- Joins two side plates to a middle piece in the linkage between a foot pedal and its pump plunger. The same pin serves both ends of the linkage.
- Middle piece: 12 mm wide, with a 10 mm bore; lined at one end of the linkage, plain steel at the other.
- Side plates: 6 mm thick, one on each side, with 10 mm reamed holes.
- Side play over the whole stack: 1 mm.
- Load: up to 4.2 kN from the plunger, at every stroke; 25 strokes a lift, 20,000 lifts.
- Must come out for service. Works under a cart, in dust and damp.
- Two per cart, so 3,000 a year.

With 4.2 kN in the middle and half on each side plate, the pin bends more than it shears. Each half acts on a lever of about 6.25 mm: 2,100 x 6.25 / 95 = 138 MPa. That repeats half a million times, and the surface also has to resist wear, so I choose quenched and tempered 42CrMo4, turned from bar and zinc plated.

The shank is 9.9 mm in diameter, 0.1 mm under the holes, and 25 mm long for a 24 mm stack. A 14 x 3 mm head stops it on one side. On the other, an 8 mm groove, 1.05 mm wide, takes a standard retaining ring that comes off with simple tools. The groove lies outside the side plate, where there is no bending. A 3 mm tail beyond it backs up the ring, and both ends are chamfered.

CAD program (FreeCAD, mm):

```python
"""Link pin."""

import FreeCAD as App
import Part
from FreeCAD import Vector

FLOAT = 0.5
PLAY = 0.1  # off a pin's diameter
EDGE = 0.5
CRANK_T = 12
LINK_T = 6
HEAD, TAIL = 3, 3
CLIPS = {18: (12, 23, 1.3), 16: (12, 23, 1.3), 10: (8, 16, 1), 8: (6, 12, 0.7), 6: (4, 9, 0.7)}  # groove, outside, thickness
LINK_PIN = (10, CRANK_T + 2 * LINK_T + 2 * FLOAT)

d, grip = LINK_PIN
groove, _, thickness = CLIPS[d]

pin = None
z = 0
for diameter, length in (
    (d + 4, HEAD),
    (d - PLAY, grip),
    (groove, thickness + 0.05),
    (d - PLAY, TAIL),
):
    step = Part.makeCylinder(diameter / 2, length, Vector(0, 0, z))
    pin = pin.fuse(step) if pin else step
    z += length
pin = pin.removeSplitter()

ends = [e for e in pin.Edges if min(abs(e.CenterOfMass.z), abs(e.CenterOfMass.z - z)) < 1e-4]
result = pin.makeChamfer(EDGE, ends)
Part.show(result)
```
